Needed: the piece between a robot's tool flange and a vacuum gripper, 100 a year. Datum is the flange's face, looking down.

The flange follows ISO 9409-1-50-4-M6: 63 mm across, a 31.5 H7 recess 6 mm deep, four M6 threads on a 50 mm circle at 45°, and a 6 mm pin on the same circle at 0° that stands out 7 mm. The gripper hangs on four round posts, 10 mm thick, on a 30 mm circle at 0°, 90° and so on. Each ends in an M5 stud 5 mm long.

Gripper and carton together weigh 12.5 kg and are swung at 5 m/s², with the carton's middle 222 mm below the flange. That tilts the posts with 14 N m. Every gram counts against the arm's payload.

All features lie round one axis, so this is a turned disc in 6061-T6, with its holes drilled on the mill. A spigot of 31.47 mm, 4 mm high, centres it in the recess without touching the bottom. The pin only has to clock it, so its hole has 0.1 mm of play.

The disc is 10 mm thick. That swallows the 7 mm pin, and leaves metal above the blind M5 holes, which are threaded 5.8 mm deep for the 5 mm studs. The 14 N m puts 14 / 0.03 = 470 N on one post, little for an M5 thread in aluminium.

The M6 screws come from below through 6.6 mm holes. Their heads, at 45°, stay about 8 mm clear of the posts. The disc is 69 mm across and covers the flange, and it has a 14 mm bore.

CAD program (FreeCAD, mm):

```python
"""Gripper adapter."""

import math
import FreeCAD as App
import Part
from FreeCAD import Vector

SLIP = 0.03
ISO_PCD = 50
ISO_RECESS = 31.5
ISO_PIN = 6
GRIP_DISC = 69
GRIP_DISC_T = 10
STEM_PCD = 30
PITCH = {2: 0.4, 3: 0.5, 4: 0.7, 5: 0.8, 6: 1, 8: 1.25, 10: 1.5, 12: 1.75, 16: 2, 20: 2.5}
CLEAR = {3: 3.4, 4: 4.5, 5: 5.5, 6: 6.6, 8: 9, 10: 11, 12: 13.5, 16: 17.5}


def polar(r, angle):
    return r * math.cos(math.radians(angle)), r * math.sin(math.radians(angle))


def circle_of(pcd, count, z, phase=0):
    return [Vector(*polar(pcd / 2, phase + 360 * k / count), z) for k in range(count)]


def tapped_hole(at, tap, depth):
    """A blind tapped hole going up from a point, drawn at its major diameter as deep as depth."""
    pitch = PITCH[tap]
    d = round(tap - pitch, 2)
    deep = depth + 2.5 * pitch
    thread = Part.makeCylinder(tap / 2, depth, at)
    core = Part.makeCylinder(d / 2, deep - depth, at + Vector(0, 0, depth))
    tip = Part.makeCone(d / 2, 0, 0.3 * d, at + Vector(0, 0, deep))
    return thread.multiFuse([core, tip]).removeSplitter()


disc = Part.makeCylinder(GRIP_DISC / 2, GRIP_DISC_T, Vector(0, 0, -GRIP_DISC_T))
disc = disc.makeChamfer(0.5, [e for e in disc.Edges if isinstance(e.Curve, Part.Circle)])

spigot = Part.makeCylinder((ISO_RECESS - SLIP) / 2, 4)
spigot = spigot.makeChamfer(0.5, [e for e in spigot.Edges if e.CenterOfMass.z > 3.99])

bore = Part.makeCylinder(14 / 2, GRIP_DISC_T + 6, Vector(0, 0, -GRIP_DISC_T - 1))
disc = disc.fuse(spigot).removeSplitter().cut(bore)

holes = [Part.makeCylinder(CLEAR[6] / 2, GRIP_DISC_T, p) for p in circle_of(ISO_PCD, 4, -GRIP_DISC_T, 45)]
holes.append(Part.makeCylinder((ISO_PIN + 0.1) / 2, GRIP_DISC_T, Vector(ISO_PCD / 2, 0, -GRIP_DISC_T)))
holes += [tapped_hole(p, tap=5, depth=5.8) for p in circle_of(STEM_PCD, 4, -GRIP_DISC_T)]

for hole in holes:
    disc = disc.cut(hole)

result = disc.removeSplitter()
Part.show(result)
```
